Background: a robot arm stands on a long hollow beam and can be slid along slots in the beam's top. This part closes one end of the beam. Heights are from the bench, widths from the beam's middle.

- The beam is 120 mm wide and 85 mm high, and spreads to 154 mm at its sole.
- Four M5 threads, 12 mm deep, lie in its end face at ±32 mm, heights 22 and 63 mm. They may be a few tenths out of place.
- Slots at ±47 mm, top and bottom, are open at the end and must be shut.
- The arm's plate must not slide off. A rubber strip, 96 mm wide and 6 mm high, lies on the beam's top and needs a backing.
- Someone may push the arm against it with 300 N.
- It is in plain view, at hand height. 8,000 a year.

One flat plate can shut the slots and stop the arm if it stands above the beam. It is 92 mm high, 7 mm over the beam's top, and so backs the whole 6 mm rubber strip. It is 154 mm wide up to 80 mm, which covers the sole, and 120 mm wide above that.

A 300 N push on the strip acts 25 mm above the upper screws, which is 7.5 N m. At 8 mm thickness, less two holes, the section there has 142·8²/6 = 1,515 mm³, so the stress is 5 MPa. An M5 by 16 screw then has 8 mm left for the beam's thread.

The screw holes are 6 mm, which gives each screw 0.5 mm of room all round for threads that are slightly out of place.

Aluminium 5052 plate is laser cut, so the outline needs no tool. The corners have a 2 mm radius, and tumbling and anodising finish a part that hands will touch.

The part in OpenSCAD (millimetres):

```openscad
// Plinth end, drawn lying flat: x runs from the beam's middle, y is the height from the bench, and z runs outward from the beam's end face.

$fn = 96;

// Plinth: an extrusion
plinth_w = 120;
plinth_sole = 154;
plinth_web_x = 32;
plinth_port_z = [22, 63];

// Plinth end: its rim stands over the beam and shuts the slots
plinth_end_t = 8;
plinth_end_shoulder = 80;
plinth_end_rim = 92;
plinth_end_corner = 2;

plinth_ports = [for (side = [-1, 1], z = plinth_port_z) [side * plinth_web_x, z]];

module round_outer(r) {
    offset(r = r) offset(delta = -r) children();
}

module round_inner(r) {
    offset(r = -r) offset(delta = r) children();
}

module plinth_end_outline() {
    difference() {
        round_outer(plinth_end_corner)
            round_inner(plinth_end_corner)
                union() {
                    translate([-plinth_sole / 2, 0])
                        square([plinth_sole, plinth_end_shoulder]);
                    translate([-plinth_w / 2, 0])
                        square([plinth_w, plinth_end_rim]);
                }
        for (port = plinth_ports)
            translate(port)
                circle(r = 3);
    }
}

linear_extrude(height = plinth_end_t)
    plinth_end_outline();
```
